A belt pulley in a robot arm is clamped endways on its shaft by one M5 screw, and the screw's head needs something to press through. 400 a year.
- The pulley's bore is 12 mm, with a keyway 4 mm wide that reaches 7.8 mm from the axis. Its flat face is free out to radius 14.
- The shaft ends 0.5 mm inside that face, with an M5 thread 14 deep.
- The screw's head is 8.5 mm across. About 5 kN of clamping force is wanted, as friction has to carry 3.3 N m that reverses at every move.
- A fixed floor lies 6 mm from the pulley's face, with a 16 mm hole for the screw's head.
- Indoors, dry.

A standard M5 washer is 10 mm across and would drop into the 12 mm bore. This one is 20 mm, so it bears on about 190 mm² of the pulley round the bore and keyway. At 5 kN that is 26 MPa.

The screw's head pushes inside radius 4.25 while the pulley supports only from radius 6 outward, so the washer is loaded like a small plate. At 3 mm thick, the shear round the head is 5,000 / (2π × 4.25 × 3) = 62 MPa, modest for steel. It also leaves 3 mm of air to the floor.

Bending asks more of it. If both pressures are spread evenly, the head pushes at a mean radius of 3.6 and the pulley supports at 8.2, so across a diameter the washer carries 5,000 × (8.2 − 3.6) / π = 7,300 N mm. The section there is 14.5 mm wide in all and 3 mm thick, which gives 7,300 / (14.5 × 3² / 6) = 336 MPa. Cold-drawn 11SMnPb30 yields at about 375 MPa, so 3 mm is enough, but not generous. The edge of the hole may yield a little when the screw is first tightened; the whole section would give way only at 375 × 14.5 × 3² / 4 = 12,200 N mm.

Turning from cold-drawn free-cutting steel bar gives bore, faces and the small outer chamfer in one part-off job. The 5.5 mm hole is the usual clearance for M5.

CAD program (OpenSCAD, mm):

```openscad
// Idler washer.

$fn = 96;

CLEAR_5 = 5.5;
IDLER_WASHER_D = 20;
IDLER_WASHER_T = 3;
CHAMFER = 0.3;

// A lathe profile of (radius, height)
IDLER_WASHER_PROFILE = [
    [CLEAR_5 / 2, 0],
    [IDLER_WASHER_D / 2, 0],
    [IDLER_WASHER_D / 2, IDLER_WASHER_T - CHAMFER],
    [IDLER_WASHER_D / 2 - CHAMFER, IDLER_WASHER_T],
    [CLEAR_5 / 2, IDLER_WASHER_T]
];

rotate_extrude()
    polygon(IDLER_WASHER_PROFILE);
```
